- The fixed, adjustable half of a small gas valve. A flat rubber disc, 3.2 mm across, closes on it with about 0.5 N and lifts 0.2 mm.
- Flow: 1.5 L/min of carbon dioxide at 0.05 MPa.
- Datum: the sealing tip; depths run downwards.
- Bore in the block: 5.8 mm from 0.6 to 3.7, 5.7 mm to a floor at 4.3, then M4x0.5 down to 10.6.
- Below that, a 3 mm hole to the outlet is the only way in for a tool.
- The tip must be adjustable by 0.2 mm up and 0.4 mm down, under gas, without leaking past the outside. An O-ring, 4 x 1 mm, is supplied.
- It goes in from the valve's side and must not be able to leave through the outlet.

The flow sets the hole. An ideal 0.6 mm orifice passes about 3.8 L/min of carbon dioxide at 0.05 MPa, and half of that still covers 1.5. I keep the sealing ring to 0.7 mm outside, so that 0.5 N presses on 0.1 mm² at about 5 MPa. A 45 degree cone falls away behind it.

The part is turned from stainless 303. The orifice is short, about 1.5 mm, and opens into a 1.6 mm passage.

The O-ring sits ahead of the thread, in a groove 4.2 mm in diameter, so it never crosses the block's thread. In the 5.8 mm bore it is squeezed from 1.0 to 0.8 mm, and it stays in that bore over the whole adjustment.

Behind it a 5.6 mm collar ends at 3.9 mm. That leaves the 0.4 mm of downward travel before the collar meets the floor, and the collar cannot pass the M4 hole. A 0.6 mm slot in the tail takes the screwdriver.

CAD program (FreeCAD, mm):

```python
"""Valve seat. M4x0.5 behind its O-ring, which so passes no thread of the block; z = 0 is its land."""

import FreeCAD as App
import Part
from FreeCAD import Vector

POINT = 0.3
ORIFICE, ORIFICE_LONG, SEAT_LAND, SEAT_CONE, SEAT_PASSAGE = 0.6, 1.8, 0.7, 1, 1.6
SEAT_BORE = 5.8
SEAT_D, SEAT_COLLAR, SEAT_SHOULDER, SEAT_NECK, SEAT_LONG = SEAT_BORE - 0.04, 5.6, 3.9, 3.3, 9.2
SEAT_THREAD = 4
GROOVE_D = 4.2
GROOVE_Z = 1.8
GROOVE_WIDE = 1.3
DRIVE_SLOT = (0.6, 1)


def turned(profile):
    """Revolves a half section of (diameter, z) about the z axis."""
    points = [Vector(d / 2, 0, z) for d, z in profile]
    section = Part.Face(Part.makePolygon(points + points[:1]))
    return section.revolve(Vector(0, 0, 0), Vector(0, 0, 1), 360)


groove, neck, (wide, deep) = -GROOVE_Z - GROOVE_WIDE, -SEAT_SHOULDER - GROOVE_WIDE, DRIVE_SLOT
seat = turned([(ORIFICE, 0), (SEAT_LAND, 0), (SEAT_LAND + 2 * SEAT_CONE, -SEAT_CONE), (SEAT_D - 0.4, -SEAT_CONE),
               (SEAT_D, -SEAT_CONE - 0.4), (SEAT_D, -GROOVE_Z), (GROOVE_D, -GROOVE_Z), (GROOVE_D, groove), (SEAT_COLLAR, groove),
               (SEAT_COLLAR, -SEAT_SHOULDER), (SEAT_NECK, -SEAT_SHOULDER), (SEAT_NECK, neck), (SEAT_THREAD, neck),
               (SEAT_THREAD, 0.35 - SEAT_LONG), (SEAT_NECK, -SEAT_LONG), (SEAT_PASSAGE, -SEAT_LONG),
               (SEAT_PASSAGE, -ORIFICE_LONG), (ORIFICE, -ORIFICE_LONG + POINT * (SEAT_PASSAGE - ORIFICE))])
slot = Part.makeBox(SEAT_D, wide, deep, Vector(-SEAT_D / 2, -wide / 2, -SEAT_LONG))

result = seat.cut(slot)
Part.show(result)
```
